This lid closes the top and the rear air inlet of a slide-in power supply, 200,000 a year. Datum: lower left front corner of the case, x right, y back, z up, in mm. The case is 73.5 x 185, and the lid's top is at z39. The left wall ends at z35. The right wall has a ledge with its top at z38.2. Hook openings start at y85 and 170 in the ledge and y40, 105 and 170 in the left wall, each 9.5 long. Those in the left wall are L-shaped: they go down to z29.2, and an arm at z29.2-32.15 reaches 3.6 further forward. The left wall also has notches down to z34.1 at y71.5-82.5 and y137.5-148.5, and 6 wide tabs of its own from y54, 119 and 156 that step in behind the lid's skirt and keep the wall from moving outward. Both walls end at y184.2 with a tongue at z20-25. An M3 thread waits at (69.1, 4.8). The fan fills x2-42, back to y28.8, up to z40, with its corners rounded at 4. The inlet's cut-out is 20 wide at x54.5 and its top is at z36. A 0.2 earthing strip hangs below, held at x26.9 and 42.3, y61.7; its 4.6 wide fingers rise at x21.7, 30, 39.2 and 47.5, y44-57. A 0.5 insulating film is glued under the lid at x5.2-65.2, y72-163, because wound parts on the mains side reach z36.6 there. Air enters at 4.4 l/s above a board at z8.6. Closing must be quick.

Quick closing means few screws. The lid drops into the openings and slides 4 forward, so that hook feet 3.5 long go under the ledge and into the left wall. One countersunk M3 screw then stops it from sliding back.

It is pre-galvanised DX51D, 0.8 thick, from a progressive die. The rear grille is folded down from the same sheet and lands on the walls' ends, with their tongues in notches in its edges. It has 48 holes of 4.8 square, 11 cm² in all, so 4.4 l/s enters at about 4 m/s.

The sheet is cut away round the fan, which stands higher than the lid. A lip folded down at the front shuts the inlet into its cut-out. Four 6 wide windows let the earthing fingers through. Two hollow rivets drawn from the lid hold their strip. Joggled tabs on the left skirt step in behind the wall and keep it from moving inward. A seat for labels is sunk by 0.2.

CAD program (CadQuery, mm):

```python
"""Cover."""

from math import radians, tan
import cadquery as cq

WIDTH, LENGTH, HEIGHT = 73.5, 185, 39
T, R = 0.8, 0.8  # sheet, inside radius of its bends
MID, BEND = T / 2, T + R
RELIEF = 1
ROOF = HEIGHT - T
SEAM_Z = 35  # the cover's skirt stands on the left wall
COVER_X = 72.6
HOOK_YS = (85.2, 170.2)
HOOK_W = 5
HOOK_FOOT = 3.5
SKIRT_HOOK_YS, SKIRT_HOOK_Z, SKIRT_FOOT_H = (40, 105, 170), 29.5, 2.5
GUIDE_YS, GUIDE_W, GUIDE_IN, GUIDE_ZS = (72, 138), 6, 1, (36.2, 32.4)  # the skirt's tabs keep the left wall from going in
COVER_SCREW, COVER_SCREW_HEAD = (69.1, 4.8), 5.5
LABEL_SEAT, LABEL_SEAT_SIZE, LABEL_SEAT_DEPTH = (35.2, 117.5), (62, 93), 0.2
VENT, VENT_PITCH, VENTS, GRILLE_ZS = 4.8, 5.8, (12, 4), (10.6, 35.6)  # rear grille, which lands on the walls' ends
TONGUE_ZS = (20, 25)  # the walls' tongues in the grille's edges
COLLAR_BORE = 3
COLLAR_D = 3.8
FLARE = 0.4
FAN = 40
FAN_DEPTH = 28
FAN_X = 22
FAN_RIGHT, FAN_BACK = FAN_X + FAN / 2 + 0.3, T + FAN_DEPTH + 0.4
INLET_X = 54.5
INLET_Z = 22.3
INLET_CUT = (20, 27.5)
SPRING_T = 0.2
SPRING_X = 34.6
FINGER_XS = [SPRING_X + d for d in (-12.9, -4.6, 4.6, 12.9)]
WINDOW_W = 6
WINDOW_YS = (44, 57)
SPRING_RIVETS = [(SPRING_X + d, 61.7) for d in (-7.7, 7.7)]


def block(x0, x1, y0, y1, z0, z1):
    """A box by its faces."""
    return cq.Workplane("XY", origin=(x0, y0, z0)).box(x1 - x0, y1 - y0, z1 - z0, centered=False)


def bent(plane, path, start, end, t=T, r=R):
    """Sheet bent along a centre line in the plane, from start to end across it."""
    base = cq.Workplane(plane)
    points, sense = [cq.Vector(p) for p in path], sum(base.plane.zDir.toTuple())
    normals = [cq.Vector(0, 0, 1).cross(b - a).normalized() for a, b in zip(points, points[1:])]
    mitres = [(a + b) * (t / 2 / (1 + a.dot(b))) for a, b in zip(normals[:1] + normals, normals + normals[-1:])]
    outline = [p - m for p, m in zip(points, mitres)] + [p + m for p, m in zip(points, mitres)][::-1]
    strip = (
        base.workplane(offset=sense * start)
        .polyline([(p.x, p.y) for p in outline])
        .close()
        .extrude(sense * (end - start))
    )
    for p, m, a, b in zip(points[1:], mitres[1:], normals, normals[1:]):
        inward = m if a.cross(b).z > 0 else m * -1
        for corner, radius in ((p + inward, r), (p - inward, r + t)):
            middle = base.plane.toWorldCoords((corner.x, corner.y, sense * (start + end) / 2))
            strip = strip.edges(cq.selectors.NearestToPointSelector(middle.toTuple())).fillet(radius)
    return strip


def joggled_tab(y, knee, end):
    """A tab of the skirt that steps in behind the left wall."""
    way = 1 if end > knee else -1
    path = [(MID, knee - way), (MID, knee), (MID + GUIDE_IN, knee + way * GUIDE_IN / tan(radians(30))), (MID + GUIDE_IN, end)]
    return bent("XZ", path, y, y + GUIDE_W)


z, hook_x, lip = HEIGHT - MID, COVER_X - MID, (INLET_X - INLET_CUT[0] / 2 + 0.2, INLET_X + INLET_CUT[0] / 2 - 0.2)
cut_zs = (HEIGHT - BEND, HEIGHT)

cover = (
    bent("XZ", [(MID, SEAM_Z), (MID, z), (COVER_X, z)], 1, LENGTH - BEND)
    .cut(block(2.5, FAN_RIGHT, -2, FAN_BACK + 2.2, *cut_zs).edges("|Z").fillet(0.6))
    .cut(block(-1, 3, FAN_BACK, FAN_BACK + RELIEF, *cut_zs))
    .cut(block(FAN_X, lip[1] + RELIEF, 0, BEND, *cut_zs))
)
for y in HOOK_YS:
    cover = cover.cut(
        block(COVER_X - BEND, WIDTH + 1, y - HOOK_FOOT - 0.7, y + HOOK_W + RELIEF, *cut_zs).edges("|Z").fillet(0.4)
    )
for x in FINGER_XS:
    cover = cover.cut(block(x - WINDOW_W / 2, x + WINDOW_W / 2, *WINDOW_YS, *cut_zs).edges("|Z").fillet(0.4))
cover = cover.edges(cq.selectors.NearestToPointSelector((COVER_X, 1, z))).fillet(2)

# rim behind the fan
cover = cover.union(
    bent("YZ", [(FAN_BACK + 3, z), (FAN_BACK + 1.8, z), (FAN_BACK + 0.4, z + 0.6)], 4.2, FAN_RIGHT - RELIEF)
)
# lip that shuts the inlet in
cover = cover.union(bent("YZ", [(3, z), (MID, z), (MID, INLET_Z + INLET_CUT[1] / 2 - 0.1)], *lip))
# notch over the inlet
cover = cover.cut(
    cq.Workplane("YZ", origin=(INLET_X - 3.5, 0, 0))
    .polyline([(BEND, HEIGHT - BEND), (3, HEIGHT - BEND), (3, FAN), (-1, FAN), (-1, HEIGHT - 0.6)])
    .close()
    .extrude(9)
)

for y in HOOK_YS:  # hooks that slide under the ledge
    cover = cover.union(bent("XZ", [(hook_x - 3, z), (hook_x, z), (hook_x, ROOF - 4.2)], y, y + HOOK_W))
    cover = cover.union(
        block(COVER_X - T, COVER_X, y - HOOK_FOOT, y + 2, ROOF - 4.2, ROOF - 1.35).edges("|X").fillet(0.8)
    )

for y in SKIRT_HOOK_YS:  # hooks of the skirt
    cover = cover.union(block(0, T, y, y + HOOK_W, SKIRT_HOOK_Z, SEAM_Z + 1).edges("|X").fillet(0.6))
    cover = cover.union(
        block(0, T, y - HOOK_FOOT, y + 2, SKIRT_HOOK_Z, SKIRT_HOOK_Z + SKIRT_FOOT_H).edges("|X").fillet(0.8)
    )

for y in GUIDE_YS:
    cover = cover.cut(block(0, T, y - RELIEF, y + GUIDE_W + RELIEF, GUIDE_ZS[1], GUIDE_ZS[0] + 0.4))
    cover = cover.union(joggled_tab(y, *GUIDE_ZS))

cover = cover.union(
    bent("YZ", [(LENGTH - 3, z), (LENGTH - MID, z), (LENGTH - MID, GRILLE_ZS[1] - RELIEF)], BEND + 0.3, COVER_X)
)
grille = block(0, WIDTH, LENGTH - T, LENGTH, *GRILLE_ZS).edges("|Y").fillet(0.6)
for x in (0, WIDTH):
    grille = grille.cut(
        block(x - T - 0.15, x + T + 0.15, LENGTH - T, LENGTH, TONGUE_ZS[0] - 0.2, TONGUE_ZS[1] + 0.2)
    )
vents = (
    cq.Workplane("XZ", origin=(WIDTH / 2, LENGTH, sum(GRILLE_ZS) / 2))
    .rarray(VENT_PITCH, VENT_PITCH, *VENTS)
    .rect(VENT, VENT)
    .extrude(T)
    .edges("|Y")
    .fillet(0.5)
)
cover = cover.union(grille.cut(vents))

# sunk seat for the labels
seat = (
    cq.Workplane("XY", origin=(*LABEL_SEAT, -LABEL_SEAT_DEPTH))
    .placeSketch(cq.Sketch().rect(*LABEL_SEAT_SIZE).vertices().fillet(2))
    .extrude(LABEL_SEAT_DEPTH, taper=-45)
)
cover = cover.union(seat.translate((0, 0, ROOF))).cut(seat.translate((0, 0, HEIGHT)))

# hollow rivets, shown rolled flat; the die draws them straight, 1.1 high, and they are rolled once the strip is on
shanks = (
    cq.Workplane("XY", origin=(0, 0, ROOF))
    .pushPoints(SPRING_RIVETS)
    .circle(COLLAR_D / 2)
    .extrude(-(SPRING_T + FLARE))
)
flares = (
    cq.Workplane("XY", origin=(0, 0, ROOF - SPRING_T))
    .pushPoints(SPRING_RIVETS)
    .circle(COLLAR_D / 2 + FLARE)
    .extrude(-FLARE)
)
top = cq.Workplane("XY", origin=(0, 0, HEIGHT))
cover = (
    cover.union(shanks)
    .union(flares)
    .copyWorkplane(top)
    .pushPoints(SPRING_RIVETS)
    .hole(COLLAR_BORE)
    .copyWorkplane(top)
    .pushPoints([COVER_SCREW])
    .cskHole(3.5, COVER_SCREW_HEAD, 120)
)

result = cover
```
